A removable plate guides 81 vials into a divided tray and steadies them at mid-height. Datum: the centre of the plate's underside, z up.

- 100,000 a year.
- Vials: 12.5 mm body, 9 x 9 at 14.2 mm pitch; each place 12.7 to 13.8 mm clear.
- Tray walls: 127.3 mm apart at z = 0.
- Tray posts: tops at z = 0, at the crossings between places. The outermost run on along the dividers, under the plate's edge, to 61.1 mm from the middle. They are missing at the four crossings round the middle place and at (-21.3, 7.1), where 0.8 mm dividers end at z = -5.
- Middle cell: 13.4 mm square at z = -5, narrowing downward by 0.5 degrees a side, free to z = -28.
- It seats one way only, stays in when the empty tray is turned over, and lifts out by hand.
- Place 1, at (-56.8, 56.8), is marked.
- A thumb presses with 50 N.
- -90 to 121 °C, ethanol and bleach.

Holes of 13.1 mm leave a 12.5 mm vial 0.3 mm of play a side, and webs of 1.1 mm between neighbours, below the lead-ins. The outer holes reach 63.35 mm from the middle, and the tray's wall is at 63.6 mm, so they open toward the edge and leave fingers 6.2 mm wide at their tips.

The plate is injection moulded in PP, 1.5 mm thick. It parts under the 0.5 mm lead-ins, with 1 degree of draft below.

Four legs, 1.2 mm thick, fill the gap round the middle hole. Their shoulders stand on the dividers, and 4 mm pegs go on into the cell's corners with 0.2 mm interference on each wall. This centres and holds the plate without a catch; the pull and a thumb over one leg are to be tested.

A 5 mm pin fills the place of the missing post and lands on a post if the plate is turned. A 3 mm tick marks place 1.

The part in CadQuery (millimetres):

```python
"""Hole plate."""

import cadquery as cq
from math import atan, atan2, cos, degrees, pi, radians, sin, sqrt, tan

WALL = 1.2  # the tray's floor
DRAFT = 0.5  # degrees a side
SPREAD = 2 * tan(radians(DRAFT))  # gain in width for each mm of height
PLACES, PITCH = 9, 14.2
HOLE_D = 13.1
CELL = 13
SPAN = (PLACES - 1) * PITCH
DIVIDER_H = 25
SEAT_H = 30
FOOT_H = 0.4
FLOOR_H = FOOT_H + WALL
CELL_TOP = CELL + SPREAD * (DIVIDER_H - FLOOR_H)
PLATE_W, PLATE_T = 126.4, 1.5
FINGER_W, FINGER_R = 6.2, 0.7
MOUTH, PLATE_DRAFT = 0.5, 1  # lead-in of holes and outline, and their draft below it
TICK_L, TICK_W, TICK_H = 3, 0.8, 0.3  # the places are counted from this mark at place 1; no numerals
LEG_T, LEG_R = 1.2, 0.8  # four legs, a pair on each side of the middle hole
PAIR_W, PAIR_GAP = 15, 5.5
LEG_H = SEAT_H - DIVIDER_H
PEG_H, PEG_LEAD_W, PEG_LEAD_H = 4, 0.4, 1.2  # the legs' ends, in the corners of the middle cell
PEG_GRIP = 0.2  # interference on both walls of a corner
BORE_TAPER, GAP_TAPER = 4, 10  # the legs fall back from the hole by more than they spring into it
PIN_AT = (-1.5 * PITCH, PITCH / 2)  # a pin stands in for one post, so that the plate seats one way only
PIN_D, PIN_TAPER = 2.5, 4


def rounded_block(width, depth, radius, top, height, taper):
    """A block with rounded corners that hangs down from the height top and narrows by taper."""
    outline = cq.Sketch().rect(width, depth).vertices().fillet(radius)
    return cq.Workplane("XY", origin=(0, 0, top)).placeSketch(outline).extrude(-height, taper=taper)


def legs():
    """Four blades under the plate. Their shoulders stand on the dividers; their pegs spring into the middle cell."""
    pegs_w, length = CELL_TOP + 2 * PEG_GRIP, LEG_H + PEG_H
    grip_h = PEG_H - PEG_LEAD_H
    lead_w = pegs_w - SPREAD * grip_h
    lead_r = LEG_R - SPREAD / 2 * grip_h
    lead_taper = degrees(atan(PEG_LEAD_W / PEG_LEAD_H + SPREAD / 2))
    part = (
        rounded_block(pegs_w + SPREAD * LEG_H, PAIR_W, LEG_R, 0, LEG_H, DRAFT)
        .union(rounded_block(pegs_w, pegs_w, LEG_R, -LEG_H, grip_h, DRAFT))
        .union(rounded_block(lead_w, lead_w, lead_r, -LEG_H - grip_h, PEG_LEAD_H, lead_taper))
    )
    # the middle hole widens between them, and two slots part them
    bore = cq.Workplane("XY").circle(HOLE_D / 2 + SPREAD * PLATE_T).extrude(-length, taper=-BORE_TAPER)
    part = part.cut(bore)
    for plane, gap, taper in (("XZ", pegs_w - 2 * LEG_T, DRAFT), ("YZ", PAIR_GAP, GAP_TAPER)):
        top, bottom = gap / 2, gap / 2 + length * tan(radians(taper))
        slot = (
            cq.Workplane(plane)
            .polyline([(-top, 0), (-bottom, -length), (bottom, -length), (top, 0)])
            .close()
            .extrude(PAIR_W, both=True)
        )
        part = part.cut(slot)
    return part


def outline(z, inset):
    """The plate's outer wire at the height z, moved into the material by inset."""
    hole_r, finger_r = HOLE_D / 2 + inset, FINGER_R - inset
    # centres of a finger's roundings, at its tip and where it meets the hole
    side = FINGER_W / 2 - FINGER_R
    tip = PLATE_W / 2 - FINGER_R
    rise = PITCH / 2 - side
    run = sqrt((HOLE_D / 2 + FINGER_R) ** 2 - rise**2)
    neck = SPAN / 2 + run
    lean = atan2(rise, run)

    # half a finger, from its tip to the hole
    half = [
        (x + finger_r * cos(angle), side + finger_r * sin(angle))
        for x, angle in (
            (tip, 0),
            (tip, pi / 4),
            (tip, pi / 2),
            (neck, pi / 2),
            (neck, 3 * pi / 4 - lean / 2),
            (neck, pi - lean),
        )
    ]

    def spot(finger, x, y):
        """A point of a finger, given as its quarter turn and its place along that side."""
        turn, along = finger
        point = complex(x, along + y) * 1j**turn
        return point.real, point.imag

    fingers = [(turn, (i - (PLACES - 2) / 2) * PITCH) for turn in range(4) for i in range(PLACES - 1)]
    path = cq.Workplane("XY", origin=(0, 0, z)).moveTo(*spot(fingers[0], half[0][0], -half[0][1]))
    for finger, following in zip(fingers, fingers[1:] + fingers[:1]):
        inward = [spot(finger, x, y) for x, y in half]
        outward = [spot(following, x, -y) for x, y in reversed(half)]
        # the far side of the hole lies on the diagonal at a corner
        angle = pi if finger[0] == following[0] else 5 * pi / 4
        far = spot(finger, SPAN / 2 + hole_r * cos(angle), PITCH / 2 + hole_r * sin(angle))
        path = (
            path.lineTo(*inward[0])
            .threePointArc(inward[1], inward[2])
            .lineTo(*inward[3])
            .threePointArc(inward[4], inward[5])
            .threePointArc(far, outward[0])
            .threePointArc(outward[1], outward[2])
            .lineTo(*outward[3])
            .threePointArc(outward[4], outward[5])
        )
    return path.close().val()


# heights of the plate, and how far its walls stand back there
slope = tan(radians(PLATE_DRAFT))
levels = [
    (0, (PLATE_T - MOUTH) * slope),
    (PLATE_T - MOUTH, 0),
    (PLATE_T, MOUTH - MOUTH * slope),
]

# the outer holes open toward the edge and leave flared fingers; the corners are cut away
plate = cq.Workplane(obj=cq.Solid.makeLoft([outline(z, inset) for z, inset in levels], True))

hole = (
    cq.Workplane("XZ")
    .polyline([(0, 0)] + [(HOLE_D / 2 + inset, z) for z, inset in levels] + [(0, PLATE_T)])
    .close()
    .revolve(360, (0, 0, 0), (0, 1, 0))
    .val()
)
holes = (
    cq.Workplane("XY")
    .rarray(PITCH, PITCH, PLACES - 2, PLACES - 2)
    .eachpoint(lambda loc: hole.moved(loc))
)
plate = plate.cut(holes)

# the mark at place 1, the legs and the key pin
tick = (
    cq.Workplane("XY")
    .box(TICK_L, TICK_W, 2 * TICK_H)
    .rotate((0, 0, 0), (0, 0, 1), -45)
    .translate(((PITCH - SPAN) / 2, (SPAN - PITCH) / 2, PLATE_T))
)
pin = cq.Workplane("XY").center(*PIN_AT).circle(PIN_D / 2).extrude(-LEG_H, taper=PIN_TAPER)

result = plate.cut(tick).union(legs()).union(pin)
```
